A pressure gauge hangs on this part, which screws into a regulator and feeds the gauge with air at up to 1.0 MPa. All distances are outward from the face of the regulator's boss.

The port is ISO 7 Rp1/8, with 9 mm of thread. Wrench-tight, a taper thread enters it by 5.4 mm. The gauge's case has a 0.8 mm floor whose back lies at 15 mm. It must not turn on your part, and its hole can take any shape. Two screw heads, Ø5.6 and 2.4 mm high, stand behind that floor, 11 mm from the axis. The gauge movement's block seats at 22 mm and has a Ø5.1 hole, 3.5 mm deep. It is soldered on before the case is fitted from behind, over your part. A spanner must reach the part with the gauge complete. 60,000 a year.

It has to be threaded, soldered and gripped by a spanner. Free-cutting brass does all three, and hexagon bar, 14 mm across flats, brings the spanner flats ready-made. Only the ends are turned.

The hexagon runs from 2.6 to 17 mm. Its outer end passes through a matching hole in the case floor and keys it. About 10 mm stays free for the spanner behind the screw heads. Two of its flats face those heads and clear them by 1.2 mm.

The R1/8 thread tapers 1:16, with crests cut back so that the flanks seal, with PTFE tape between them. A groove, Ø8.3 and 1.5 mm wide, lets the threading tool run out and still leaves 2.6 mm of wall.

Beyond the hexagon, a Ø8 neck gives the soldering iron room. Its shoulder at 22 mm seats the movement, and a Ø5 nose, 3 mm long, enters the block. A Ø3 bore leads the air through.

The part in CadQuery (millimetres):

```python
"""Gauge socket. +Z points outward, and the face of the regulator's boss lies at Z = 32 (GAUGE_BOSS)."""

from math import cos, radians
import cadquery as cq

PIPE_D = 9.728
PIPE_TAPER, PIPE_PLANE, PIPE_TIGHT, PIPE_USEFUL = 1 / 16, 4, 5.4, 6.5  # ISO 7 R1/8: hand-tight, wrench-tight and useful length from the tip
GAUGE_BORE = 3
GAUGE_BOSS = 32
SOCKET_TIP, SOCKET_AF, NOSE_D, NOSE_TOP = GAUGE_BOSS - PIPE_TIGHT, 14, 5, 57
STUD_D, STUD_Z, STUD_TOP = 8, 49, 54  # a neck, which leaves room for the soldering iron
PIPE_RELIEF, RELIEF_W = 8.3, 1.5
HEX_Z = SOCKET_TIP + PIPE_USEFUL + RELIEF_W


def pipe_d(z):
    """The major diameter of the socket's taper thread."""
    return PIPE_D + PIPE_TAPER * (z - SOCKET_TIP - PIPE_PLANE)


PIPE_END = [(PIPE_RELIEF, SOCKET_TIP), *[(pipe_d(z) - 0.05, z) for z in (SOCKET_TIP + 0.6, HEX_Z - RELIEF_W)],
            (PIPE_RELIEF, HEX_Z - RELIEF_W), (PIPE_RELIEF, HEX_Z)]  # the crests are cut back, so that the flanks seal

turned = (
    cq.Workplane("XZ")
    .polyline([(0, SOCKET_TIP), *[(d / 2, z) for d, z in PIPE_END], (STUD_D / 2, STUD_Z), (STUD_D / 2, STUD_TOP),
               (NOSE_D / 2, STUD_TOP), (NOSE_D / 2, NOSE_TOP), (0, NOSE_TOP)])
    .close()
    .revolve(360, (0, 0, 0), (0, 1, 0))
)

socket = (
    cq.Workplane("XY", origin=(0, 0, HEX_Z))
    .polygon(6, SOCKET_AF / cos(radians(30)))
    .extrude(STUD_Z - HEX_Z)
    .union(turned)
    .faces(">Z")
    .workplane(origin=(0, 0, NOSE_TOP))
    .hole(GAUGE_BORE)
)

result = socket
```
